Design the housing for a hollow joint that balls pass through. The robot uses it twice, once upright and once within 40° of level, so we need 6,000 a year.

Take z = 0 at the underside of the carrier plate, on the joint's axis. The plate is 2.28 thick, with a hole of 71.1 and four M4 fixing points on a 60 square.

Two bearings, 50 × 65 × 7, sit in the housing. The spindle's shoulder and its circlip hold their outer faces at z = +5.28 and z = -20. The housing may not rise above z = 6, where a stop lug sweeps past. Below the plate a motor's flank stands 35.85 from the axis. In the upright joint a pillar, 9.525 square, also stands under each fixing point, square to the plate; the pillars' inner corners are 35.69 from the axis.

The worst case is 21 N along the axis with a tilting moment of 2 N m. The bearings must not creep or loosen between 5 and 35 °C, in damp halls as well as dry ones.

The seats must keep their size in damp and warmth, so I choose PBT with 30% glass, which takes up almost no water. The body is moulded, then both seats are bored in one chucking, which keeps them in line. They finish at 64.92 mm, an interference of 0.08 on the bearing's outer ring.

The bearings' middles are 18.3 mm apart, so 2 N m loads each with about 2 / 0.0183 = 110 N. Each outer ring rests on a shoulder about 1.3 mm wide.

The pillars' corners, a little nearer than the motor's flank, limit the body to 71 mm across, which clears them by about 0.2 mm and leaves about 3 mm of wall round the seats. The body narrows by 0.6° below the plate for the mould.

A flange 3 mm thick lies on the plate and ends level with the upper bearing, under the sweeping lug. Four arms, 11 mm wide, reach out to the fixing holes.

The part in build123d (millimetres):

```python
"""Bearing housing, finished. A stock above 0 gives it as moulded, before the seats are bored."""

import math
from build123d import *

ALU_T = 2.28
CLEAR_M4 = 4.5
RING_OD = 65
RING_W = 7
SEAT_D = RING_OD - 0.08
HOUSING_OD, HOUSING_LOW, HOUSING_TOP, HOUSING_PITCH = 71, -20, ALU_T + 3, 60
Z = Vector(0, 0, 1)
SIDES = (1, -1)  # right, left
CUT = Mode.SUBTRACT


def tan(degrees):
    return math.tan(math.radians(degrees))


def square(pitch, centre=(0, 0)):
    return [(centre[0] + i * pitch / 2, centre[1] + j * pitch / 2) for i in SIDES for j in SIDES]


def outline(*corners):
    """A polygon; a third number rounds that corner."""
    face = Face(Wire.make_polygon([(c[0], c[1], 0) for c in corners]))
    for x, y, radius in (c for c in corners if len(c) == 3):
        face = face.fillet_2d(radius, [face.vertices().sort_by_distance((x, y, 0))[0]])
    return face


def turned(*corners):
    """A body of revolution about z, from (radius, height) corners."""
    return Solid.revolve(Plane.XZ * outline(*corners), 360, Axis.Z)


def discs(d, places):
    return [Face(Wire.make_circle(d / 2, Plane((x, y, 0)))) for x, y in places]


def peg(at, way, d, length, draft=1):
    """A pin that is d across at its start and narrows by its draft."""
    plane = Plane(at, z_dir=way)
    return Solid.make_cone(d / 2, d / 2 - length * tan(draft), length, plane) if draft else Solid.make_cylinder(d / 2, length, plane)


stock = 0

seat, outer = SEAT_D / 2, HOUSING_OD / 2
lower, upper = HOUSING_LOW + RING_W, HOUSING_TOP - RING_W
mouth, floor, lead = seat - stock, seat - 1.5 * stock, 0.5 + stock
with BuildPart() as housing:
    with BuildSketch(Plane.XY.offset(ALU_T)):
        Circle(outer + 1)
        for angle in (45, -45):
            SlotCenterToCenter(HOUSING_PITCH * math.sqrt(2), 11, rotation=angle)
        add(discs(CLEAR_M4, square(HOUSING_PITCH)), mode=CUT)
    extrude(amount=HOUSING_TOP - ALU_T)
    add(peg((0, 0, ALU_T), -Z, HOUSING_OD, ALU_T - HOUSING_LOW, 0.6))
    seats = [(seat + 0.5, HOUSING_LOW), (mouth, HOUSING_LOW + lead), (floor, lower), (seat - 1.4, lower), (seat - 1.25, upper), (floor, upper), (mouth, HOUSING_TOP - lead), (seat + 0.5, HOUSING_TOP)]
    add(turned((0, HOUSING_LOW), *seats, (0, HOUSING_TOP)), mode=CUT)

result = housing.part
```
